- One of two folding blades of a drone's rotor that turns clockwise seen from above.
- It pivots on a vertical steel sleeve, 12 mm across, 55 mm from the rotor's axis. The hub plates are 18 mm apart, with a 1 mm plastic washer on each face of the blade.
- The swept radius may reach 590 mm.
- Two blades together give 179 N in hover at 1,880 rpm, and 343 N at 2,600 rpm.
- It must not flutter at up to 2,600 rpm, in air up to 45 °C and at 10 m/s forward speed.
- Folded, it must stay where it is put.
- Rain, sun, pesticide; its stiffness must not change with damp.
- 4,800 a year, all balanced alike.

Equal weight at this volume points to moulding, and damp rules out nylon, so I use PBT with 30% glass. It is less stiff than carbon laminate, and the shape has to make up for that.

Spinning pulls hardest. About 0.24 kg centred 0.26 m out gives 0.24 x 0.26 x 272² = 4.6 kN at 2,600 rpm. The neck therefore leaves the 40 mm root ring with blunt edges and a 3 mm blend, and five ribs lead the ring's depth out into the blade. Pockets from both faces thin the ring's walls to about 2 mm, and to 4 mm round the bore, so it hardly sinks.

The chord is 100 mm at a radius of 205 and 41 mm at the tip (95 and 40 mm seen from above). Pitch falls from 19° to 10°. Thickness stays at 6.4 mm or less, for cooling. Inboard the section is full, for twisting stiffness; outboard its mass moves forward, against flutter. The tip rises 14 mm, so the spinning mass offsets much of the lift's bending.

A recess at the bore seats an O-ring for friction. Flutter speed and neck stress still need a spin test.

CAD program (CadQuery, mm):

```python
"""Blade CW. The origin is on the pivot's axis, halfway between the two washers; x runs outward and z up, so the rotor's axis is at x = -55."""

import math
import cadquery as cq

PROPELLER_D, BLADE_PIVOT = 1176, 55
ROOT_H = 16
ROOT_D = 40
PIVOT_D = 12
BLADE_ROWS = [(62, 18.3, -18.3, 0, 0, 5.4), (82, 18, -19.5, 0, 3, 5.4), (100, 20, -25, 0, 10, 5.6), (120, 25, -39, 1, 17, 6), (142, 29, -55, 2, 19, 6.3), (168, 31, -63, 4, 19, 6.4), (205, 32, -63, 6, 18, 6.4),
              (255, 32, -60, 8.5, 16.5, 6.4), (320, 30, -56, 11, 14.5, 6.4), (390, 27, -50, 13, 13, 6.3), (460, 22, -43, 14, 11.5, 6.2), (525, 17, -36, 14, 10.5, 5.8), (PROPELLER_D / 2, 11, -29, 14, 10, 5)]
BLADE_TAILS = ((170, 0.5), (390, 3.5))  # radius, and how fast the section thins behind: full inboard for stiffness, nose-heavy outboard, meant to keep flutter above 3,200 rpm even hot and at 10 m/s, which a spin test has yet to show
BLADE_LAND, BLADE_RIBS, ROOT_PLAY, ROOT_FILLET, ROOT_CORES = 0.8, range(-10, 11, 5), 0.2, 3, (10.2, 17.8, 2.2, 9)
NECK_LAND, NECK_END = 4.6, 150  # the neck leaves the root ring at a tangent, with blunt edges that thin out up to that radius
CORD, GLAND = 2, 1.6  # an O-ring, and its room from the seat's floor to the washer; the recess itself is ROOT_PLAY shallower


def tan(degrees):
    return math.tan(math.radians(degrees))


def both_flanks(corners):
    """A closed outline through corners on +y, and their mirror images."""
    return [*corners, *((x, -y) for x, y in reversed(corners)), corners[0]]


def blade_sections(count=25):
    """Evenly spaced rows, on a cubic through the blade's listed ones."""
    rows, first, last = [], BLADE_ROWS[0][0], BLADE_ROWS[-1][0]
    for radius in (first + (last - first) * k / (count - 1) for k in range(count)):
        near = sorted(BLADE_ROWS, key=lambda row: abs(math.log(row[0] / radius)))[:4]
        weights = [math.prod((radius - other[0]) / (row[0] - other[0]) for other in near if other is not row) for row in near]
        rows.append([sum(w * size for w, size in zip(weights, column)) for column in zip(*near)])
    return rows


def aerofoil(radius, lead, trail, rise, pitch, thickness):
    """A section of the blade, with a land at both edges."""
    (inboard, full), (outboard, slim) = BLADE_TAILS
    steps, tail = [k / 8 for k in range(9)], full + (slim - full) * min(max((radius - inboard) / (outboard - inboard), 0), 1)
    crest, land = 1 / (1 + 2 * tail), BLADE_LAND + (NECK_LAND - BLADE_LAND) * (max(NECK_END - radius, 0) / (NECK_END - BLADE_ROWS[0][0]))**2

    def skin(share, sign):
        points = []
        for f in (step**2 for step in steps):
            y, fullness = lead + (trail - lead) * f, math.sqrt(f / crest) * ((1 - f) / (1 - crest))**tail
            points.append((y, rise + y * tan(pitch) + sign * (land / 2 + share * (thickness - land) * fullness)))
        return points

    camber = 0.5 + 0.3 * min(radius - BLADE_ROWS[0][0], 80) / 80
    back, face = skin(camber, 1), skin(1 - camber, -1)
    return (
        cq.Workplane("YZ", origin=(radius - BLADE_PIVOT, 0, 0))
        .spline(back, parameters=steps)
        .lineTo(*face[-1])
        .spline(face[::-1], parameters=steps)
        .close()
        .val()
    )


def root_cores():
    """Pockets from one face, rounded all over, keep the root's walls thin."""
    inner, outer, web, count = ROOT_CORES

    def plan(less):
        corners = [(r, r * tan(180 / count) - web / 2 - less) for r in (inner + less, outer - less)]
        return (
            cq.Sketch()
            .polygon(both_flanks(corners))
            .vertices("<X").fillet(2.9 - less)
            .reset()
            .vertices(">X").fillet(2 - less)
            .reset()
        )

    core = (
        cq.Workplane("XY", origin=(0, 0, 1.1))
        .placeSketch(plan(0.1), plan(0).moved(cq.Location((0, 0, ROOT_H / 2 - 1.1))))
        .loft(ruled=True)
        .faces("<Z").edges().fillet(0.7)
        .val()
    )
    return cq.Compound.makeCompound([core.rotate(cq.Vector(0, 0, 0), cq.Vector(0, 0, 1), 360 * k / count) for k in range(count)])


def make_blade_ccw():
    r, h = ROOT_D / 2, ROOT_H / 2
    bore, top, land = PIVOT_D / 2 + 0.1, h - ROOT_PLAY, NECK_LAND / 2 - 0.8

    # blends the ring's wall into both skins of the neck
    blend = (
        cq.Sketch()
        .polygon(both_flanks([(r - 1, h - 2), (r - 0.45, h - 2), (r - 0.05, land + 0.6), (r + ROOT_FILLET + 1.5, land)]))
        .vertices(">>X[-2]").fillet(ROOT_FILLET)
        .reset()
    )
    neck = cq.Workplane("XY").box(2 * r, 2 * (BLADE_ROWS[0][1] - 1.3), ROOT_H, centered=(False, True, True))
    ring = (
        cq.Workplane("XZ")
        .polyline([(bore, -h), (r - 0.3, -h), (r, 0), (r - 0.3, top), (bore, top)])
        .close()
        .revolve(360, (0, 0, 0), (0, 1, 0))
    )

    # glass-filled PBT, which takes up hardly any water
    blade = (
        cq.Workplane("XZ")
        .placeSketch(blend)
        .revolve(360, (0, 0, 0), (0, 1, 0))
        .intersect(neck)
        .union(ring)
        .union(cq.Solid.makeLoft([aerofoil(*row) for row in blade_sections()]))
    )

    radius, lead, trail, rise, pitch, thickness = BLADE_ROWS[4]
    for y in BLADE_RIBS:  # they lead the root's depth out into the blade, as a solid neck would
        def rib(x, z, half):
            corners = [(y + 1.3, z), (y + 1, z + half), (y - 1, z + half), (y - 1.3, z), (y - 1, z - half), (y + 1, z - half)]
            return cq.Wire.makePolygon([cq.Vector(x, *corner) for corner in corners], close=True)

        root = rib(math.sqrt((r - 1.6)**2 - y**2), 0, h - 0.5)
        tip = rib(radius - BLADE_PIVOT, rise + y * tan(pitch) + 1.2, 1.6)
        blade = blade.union(cq.Solid.makeLoft([root, tip], True))

    cores = root_cores()
    blade = blade.cut(cores).cut(cores.mirror("XY"))

    # seat of the friction ring
    seat = PIVOT_D / 2 + 1.2 * CORD
    return blade.cut(cq.Solid.makeCone(seat, seat + GLAND * tan(2), GLAND, cq.Vector(0, 0, h - GLAND)))


result = make_blade_ccw().mirror("XZ")
```
